Four short links push a robot's lift frame up from its levers; I need 2,000 a year.

A link joins two parallel 25 mm pins, 85 mm apart, one in the lever and one in the frame. It stands almost upright throughout the stroke, while the lever swings 39 degrees about its pin. Each pin runs in a lined flanged bush that sits in the link: 28 mm outside, 21.5 long, with a flange 1.5 thick and 35 across. The lever's pin is fixed on one side of the link and the frame's pin on the other. Between the faces of lever and frame there are 24 mm, which must hold the link, one flange on each side and some play.

It carries 2.6 kN in compression, and 6.3 kN briefly at the upper stop. Indoors, dry, no greasing.

24 mm less two flanges and 0.5 mm of play on each side leaves 20 mm, which is also the bush's length behind its flange. So the link is a 20 mm plate of S355, laser-cut, skimmed to 20 mm where it is thicker, bored for the two bushes and zinc plated. The skimming matters: rolled plate can come about 1 mm over, and that is all the play there is.

Both ends are rounded to a 21 mm radius and joined by straight sides, which gives one simple closed cut. That leaves 7 mm round each bush. Even if the 6.3 kN pulled instead of pushed, the section beside a bore would see 6,300/(14 x 20) = 23 MPa. Stress does not decide the width; the wall that a pressed bush needs does.

The bores have a 0.5 mm lead-in at both faces, so either bush can be pressed in from its own side.

The model, in CadQuery:

```python
"""Lift link."""

import cadquery as cq

PLATE = 20
EYE = 21
LEAD_IN = 0.5
BUSH = 28
LINK = 85

LINK_BORES = [(0, 0), (LINK, 0)]

outline = cq.Workplane("XY").center(LINK / 2, 0).slot2D(LINK + 2 * EYE, 2 * EYE)

# An H7 bore in each eye, with a lead-in at both ends.
result = (
    outline.extrude(PLATE)
    .faces(">Z")
    .workplane(origin=(0, 0, 0))
    .pushPoints(LINK_BORES)
    .hole(BUSH)
    .edges("%CIRCLE")
    .edges(cq.selectors.RadiusNthSelector(0))
    .chamfer(LEAD_IN)
)
```
